A drone's 5.3 kg battery, 194 mm wide and 73 mm deep, drops into a bay at the frame's edge and needs a floor to stand on. Measure y outward from the battery's inner face, and x from its middle. The floor lies 268 mm below the underside of the frame's upper plate, which offers two holes for M4 screws at x = ±50, y = -15. A lower plate, 60 mm down, ends at y = -3. Between the plates, an upright rail at each side of the bay runs in a groove in the battery, with 0.8 mm of play over 44 mm of height.

The floor carries a power socket, held by M4 screws at x = ±24, y = 14, and two upright locating pins, held by M5 screws at x = ±50, y = 16. The pins have 0.4 mm of play in the battery over 34 mm of height. Two 9.5 mm leads leave the socket inward at x = ±11, 14 mm above the floor. Landings reach 2 g, and the battery is dropped in many times a day.

Only 3 mm lie between the lower plate and the battery, so whatever holds the floor up must be thin there. A 1.5 mm sheet passes with 1 mm to the plate and 0.5 mm to the battery. Laser cutting and four bends make flange, wall, floor and the wall's folded edges in one piece, without a tool; 5052-H32 bends well.

It is 180 mm wide. The flange takes two pressed-in M4 nuts, so the screws go in from above. A 44 x 16 mm window passes the leads.

The wall also has two 60 x 50 mm windows, and they would set a flat wall's strength. At 2 g the battery's weight acts 38 mm outside the wall: 104 N x 0.038 m = 3.9 N m. Across the remaining 60 mm of width that is 174 MPa. 5052-H32 typically yields at 190, but only about 160 is guaranteed, so a flat wall that had to keep the battery upright alone would be overloaded by 9%. Even at rest, at 87 MPa, it would let the floor tilt by about 10°.

So both side edges of the wall are folded 12 mm inward, away from the battery, from 5 mm below the lower plate to 10 mm above the floor. That leaves less than 30 MPa at the windows. The wall's highest stress lies just above the floor, where the folds end: the lead window and two relief notches leave 124 mm of flat sheet there, at 84 MPa, about half of what is guaranteed. At rest the wall alone would let the floor tilt by about 2.3°, of which 1.8° come from the 65 mm of flat sheet above the folds. So the wall bears the landings without help from the rails.

The rails still keep the battery upright. They stop it at 0.8 / 44, or 1°, and the pins stop the floor 0.4 / 34, or 0.7°, later. Even the whole 3.9 N m would load the rails with only two opposed forces of 90 N, 44 mm apart.

The flange does need the rails. Its screws lie 51.5 mm inward of the battery's middle, so at 2 g it alone would have to hold 104 N x 0.0515 m = 5.4 N m. Over its full width that is 84 MPa, but the load gathers at the two nuts, and could pass 160 there. With the floor stopped at 1.7°, the wall carries only about 1.5 N m, and the flange 2.9 N m at its screws. That is 46 MPa over its full width, and leaves a factor of 3.5 for the gathering at the nuts.

A battery let go from above can hit the floor harder than 2 g, many times a day, and a drop test must still show that the tray bears it.

CAD program (CadQuery, mm):

```python
"""Battery tray. The battery's inner face, the brief's y = 0, lies at y = 156 here; the floor's top is at z = 492, and the upper plate's underside at z = 760."""

import cadquery as cq

CLEAR = {3: 3.4, 4: 4.5, 5: 5.5, 6: 6.6}
CLINCH_HOLE = {4: 5.4, 5: 6.4}
ARM_Z = 730
PLATE_GAP = 60
ROOF_Z = ARM_Z + PLATE_GAP / 2
BATTERY_Z = 492
TRAY_W, TRAY_T, TRAY_R, TRAY_Y, TRAY_FLANGE_Y, TRAY_FOOT_Y = 180, 1.5, 2, 154, 133, 226
TRAY_SCREWS = [(-50, 141), (50, 141)]
TRAY_WINDOWS, TRAY_LEAD_WINDOW, WINDOW_R = [(-45, 555, 60, 50), (45, 555, 60, 50)], (0, 506, 44, 16), 6  # middle, width and height
TRAY_FOLD, TRAY_FOLD_Z, RELIEF_W, RELIEF_DEPTH = 12, (502, 693), 3, 6  # the wall's folded side edges, and the notches that end their bends
BLADE_SOCKET_Y = 170
BLADE_SOCKET_SCREWS = (-24, 24)
TRAY_PINS = [(-50, 172), (50, 172)]


def make_battery_tray():
    t, r, low = TRAY_T, TRAY_R, BATTERY_Z - TRAY_T
    outer = r + t
    wall = cq.Workplane("XZ", origin=(0, TRAY_Y, 0))
    roof = cq.Workplane("XY", origin=(0, 0, ROOF_Z))
    floor = cq.Workplane("XY", origin=(0, 0, low))

    tray = (
        cq.Workplane("YZ")
        .moveTo(TRAY_FLANGE_Y, ROOF_Z)
        .lineTo(TRAY_Y + t - outer, ROOF_Z)
        .tangentArcPoint((outer, -outer))
        .lineTo(TRAY_Y + t, BATTERY_Z + r)
        .tangentArcPoint((r, -r))
        .lineTo(TRAY_FOOT_Y, BATTERY_Z)
        .lineTo(TRAY_FOOT_Y, low)
        .lineTo(TRAY_Y + outer, low)
        .tangentArcPoint((-outer, outer))
        .lineTo(TRAY_Y, ROOF_Z - t - r)
        .tangentArcPoint((-r, r))
        .lineTo(TRAY_FLANGE_Y, ROOF_Z - t)
        .close()
        .extrude(TRAY_W / 2, both=True)
    )

    for x, z, width, height in TRAY_WINDOWS + [TRAY_LEAD_WINDOW]:
        window = (
            cq.Workplane("XZ", origin=(x, TRAY_Y, z))
            .rect(width, height)
            .extrude(-t)
            .edges("|Y")
            .fillet(WINDOW_R)
        )
        tray = tray.cut(window)

    # The side edges are folded away from the battery, and stiffen the wall beside its windows
    bottom, top = TRAY_FOLD_Z[0] - RELIEF_W / 2, TRAY_FOLD_Z[1] + RELIEF_W / 2
    for side in (-1, 1):
        edge, inner, back = side * TRAY_W / 2, side * (TRAY_W / 2 - 10), TRAY_Y - TRAY_FOLD
        plan = cq.Workplane("XY", origin=(0, 0, bottom))
        strip = (
            plan.moveTo((inner + edge) / 2, TRAY_Y + t / 2)
            .rect(abs(edge - inner), t)
            .extrude(top - bottom)
        )
        fold = (
            plan.moveTo(inner, TRAY_Y + t)
            .lineTo(edge - side * outer, TRAY_Y + t)
            .tangentArcPoint((side * outer, -outer))
            .lineTo(edge, back)
            .lineTo(edge - side * t, back)
            .lineTo(edge - side * t, TRAY_Y - r)
            .tangentArcPoint((-side * r, r))
            .lineTo(inner, TRAY_Y)
            .close()
            .extrude(top - bottom)
        )
        tray = tray.cut(strip).union(fold)

    reliefs = (
        wall.pushPoints([(x, z) for x in (-TRAY_W / 2, TRAY_W / 2) for z in (bottom, top)])
        .slot2D(2 * RELIEF_DEPTH, RELIEF_W)
        .extrude(2 * TRAY_FOLD, both=True)
    )
    screws = roof.pushPoints(TRAY_SCREWS).circle(CLINCH_HOLE[4] / 2).extrude(-t)
    socket_screws = (
        floor.pushPoints([(x, BLADE_SOCKET_Y) for x in BLADE_SOCKET_SCREWS])
        .circle(CLEAR[4] / 2)
        .extrude(t)
    )
    pins = floor.pushPoints(TRAY_PINS).circle(CLEAR[5] / 2).extrude(t)
    return tray.cut(reliefs).cut(screws).cut(socket_screws).cut(pins)


result = make_battery_tray()
```
